Design the lid for the open face of a black robot hand, 300 a year. Its datum is the centre of the hand, x along the jaws' travel.

The hand's opening is 145 × 43 with R3.3 corners. The lid's only seat is the tops of four bosses, each 5 wide, on the long walls, 2 mm below the rim. They have M2 threads at x ±41, y ±18.5. The lid should end flush with the rim. Jaw carriages slide 0.4 below the seat, so nothing may hang down.

Two finger mounts, each 6 thick, stand on the centre line, 0.5 above the rim. One covers x 45 to 74 with the jaws open and 25 to 54 with them closed; the other mirrors it. Only a tongue of each, equally thick and 14 long, goes down through the lid, at x 47 to 61 with the jaws open. The jaws may be locked anywhere when a fitter needs to get in. The lid must then lift straight off, once the finger catches have been removed. It carries no load.

A flat lid of 2 mm fills the step to the rim exactly. It is 5052 sheet, laser cut, countersunk in a jig and anodised black like the hand. At 144.6 × 42.6 it has 0.2 of play all round.

The slots follow from lifting it off. An open jaw's mount reaches x 74, but the lid ends at 72.3, so a closed slot would trap it. Each slot therefore runs from x 5 out through the end. It is 7 wide, 0.5 clear on each side of the mount. A 10 mm web in the middle joins the two halves. Each slot also has a 4 mm notch in one side, reaching 8.5 from the centre line.

Four 2.4 holes are countersunk to Ø4 for M2 screws, so the heads don't stand above the face. The underside stays flat over the carriages.

The model, in CadQuery:

```python
"""Hand plate."""

import cadquery as cq

CLEARANCE = {1.6: 1.8, 2: 2.4, 2.5: 2.9, 3: 3.4, 4: 4.5, 5: 5.5}
SINK_D = {2: 4, 2.5: 5.7, 3: 6.8}  # countersinks for ISO 7046 (M2) and ISO 10642


def corners_of(x, y, about=(0, 0)):
    return [(about[0] + i * x, about[1] + k * y) for i, k in ((-1, -1), (1, -1), (1, 1), (-1, 1))]


HAND_L = 150
HAND_W = 48
HAND_WALL = 2.5
HAND_POCKET_R = 3.3
HAND_PLATE_T = 2
HAND_SLOT_FROM = 5
HAND_NOTCH_X, HAND_NOTCH_W, HAND_NOTCH_TO = 21.5, 4, 8.5  # one in the side of each slot
HAND_SCREWS = corners_of(41, 18.5)
MOUNT_T = 6


def hand_opening(height, play=0):
    return (
        cq.Workplane("XY")
        .box(
            HAND_L - 2 * (HAND_WALL + play),
            HAND_W - 2 * (HAND_WALL + play),
            height,
            centered=(True, True, False),
        )
        .edges("|Z")
        .fillet(HAND_POCKET_R)
    )


slot = (HAND_SLOT_FROM, HAND_L / 2)  # open under the mounts, so that the plate lifts off with the jaws braked
slots = (
    cq.Workplane("XY")
    .rarray(sum(slot), 1, 2, 1)
    .box(slot[1] - slot[0], MOUNT_T + 1, HAND_PLATE_T, centered=(True, True, False))
    .edges("|Z")
    .fillet(1)
)
notches = (
    cq.Workplane("XY")
    .rarray(2 * HAND_NOTCH_X, 1, 2, 1)
    .box(HAND_NOTCH_W, HAND_NOTCH_TO, HAND_PLATE_T, centered=(True, False, False))
    .edges("|Z")
    .fillet(1)
)

plate = (
    hand_opening(HAND_PLATE_T, 0.2)
    .cut(slots)
    .cut(notches)
    .faces(">Z")
    .workplane(origin=(0, 0, 0))
    .pushPoints(HAND_SCREWS)
    .cskHole(CLEARANCE[2], SINK_D[2], 90)
)

result = plate
```
